A vacuum gripper has to hang centred and at a fixed angle below a robot's force sensor, and this piece joins the two. The sensor's face has four M6 threads, 14 mm deep, on a 50 mm circle at 0, 90, 180 and 270°, a 31.5 mm centring bore 4 mm deep, and a 6 mm dowel hole on the same circle at 200°.

The gripper's top has the same four holes, 6.6 mm wide, a 31.5 mm bore at least 6 mm deep, and a 6 mm dowel hole at 135°. The angles on both faces count anticlockwise from the same zero, seen from above. Its screws start from seats 32 mm below that top. The gripper's lead is 150 mm long and must pass through the middle with its slack. Gripper and carton weigh about 22.5 kg, and the wrist turns them with up to 157 N m. Mass should be low. We need 100 a year.

Both faces are round and centred, so the adapter is turned from 6061-T6. It weighs about 0.2 kg.

Its height follows from the screws. They run from the gripper right through into the sensor, and a standard M6 x 70 reaches 38 mm past the gripper's top. A body 28 mm high leaves 10 mm of thread in the sensor, more than one and a half diameters, and 4 mm short of the thread's end. No second set of screws is needed.

A pilot at each end, 31.46 mm across and 3 mm long, centres sensor and gripper. Two reamed 6 mm holes at 200 and 135° take a dowel for each face. The 26 mm bore lets the lead and part of its slack lie inside. At 63 mm across, 3.2 mm of metal remains outside the screw holes. Six small holes in the rim take a pin spanner. The outside is painted.

The model, in FreeCAD:

```python
"""Adapter."""

import FreeCAD as App
import Part
from FreeCAD import Vector

PLAY = 0.04
LEAD_IN = 0.5
ISO_PCD = 50
ISO_BORE = 31.5
ADAPTER_D = 63
ADAPTER_H = 28
SENSOR_DOWEL = 200
GRIPPER_DOWEL = 135
CLEAR = {2.5: 2.9, 3: 3.4, 4: 4.5, 5: 5.5, 6: 6.6, 8: 9, 10: 11, 12: 14}
Z_AXIS = Vector(0, 0, 1)
CHAMFER = 1
PIN_D = 3
PIN_DEPTH = 2
OVERCUT = 1


def around(radius, angles, z):
    """Places on a circle; angles is a list, or a count of even steps."""
    angles = [360 * k / angles for k in range(angles)] if isinstance(angles, int) else angles
    return [App.Placement(Vector(), App.Rotation(Z_AXIS, a)) * App.Placement(Vector(radius, 0, z), App.Rotation())
            for a in angles]


def turned(profile):
    """A turned piece from the corners (radius, z) of its half section."""
    points = [Vector(r, 0, z) for r, z in profile]
    return Part.Face(Part.makePolygon(points + points[:1])).revolve(Vector(), Z_AXIS, 360)


def adapter_profile():
    bore = 26 / 2
    pilot = (ISO_BORE - PLAY) / 2
    outer = ADAPTER_D / 2
    bottom, top = -3, ADAPTER_H + 3
    return [(bore, bottom + LEAD_IN), (bore + LEAD_IN, bottom),
            (pilot - LEAD_IN, bottom), (pilot, bottom + LEAD_IN), (pilot, 0),
            (outer - CHAMFER, 0), (outer, CHAMFER),
            (outer, ADAPTER_H - CHAMFER), (outer - CHAMFER, ADAPTER_H),
            (pilot, ADAPTER_H), (pilot, top - LEAD_IN), (pilot - LEAD_IN, top),
            (bore + LEAD_IN, top), (bore, top - LEAD_IN)]


def adapter_bores():
    length = ADAPTER_H + 2 * OVERCUT
    screw = Part.makeCylinder(CLEAR[6] / 2, length)
    dowel = Part.makeCylinder(6 / 2, length)
    pin = turned([(0, OVERCUT), (PIN_D / 2, OVERCUT), (PIN_D / 2, -PIN_DEPTH), (0, -PIN_DEPTH - 0.3 * PIN_D)])
    outward = App.Placement(Vector(), App.Rotation(Vector(0, 1, 0), 90))
    return ([screw.transformed(p.toMatrix()) for p in around(ISO_PCD / 2, 4, -OVERCUT)]
            + [dowel.transformed(p.toMatrix()) for p in around(ISO_PCD / 2, (SENSOR_DOWEL, GRIPPER_DOWEL), -OVERCUT)]
            + [pin.transformed((p * outward).toMatrix())
               for p in around(ADAPTER_D / 2, range(10, 370, 60), ADAPTER_H / 2)])  # for a pin spanner


piece = turned(adapter_profile())
for bore in adapter_bores():
    piece = piece.cut(bore)

result = piece
Part.show(result)
```
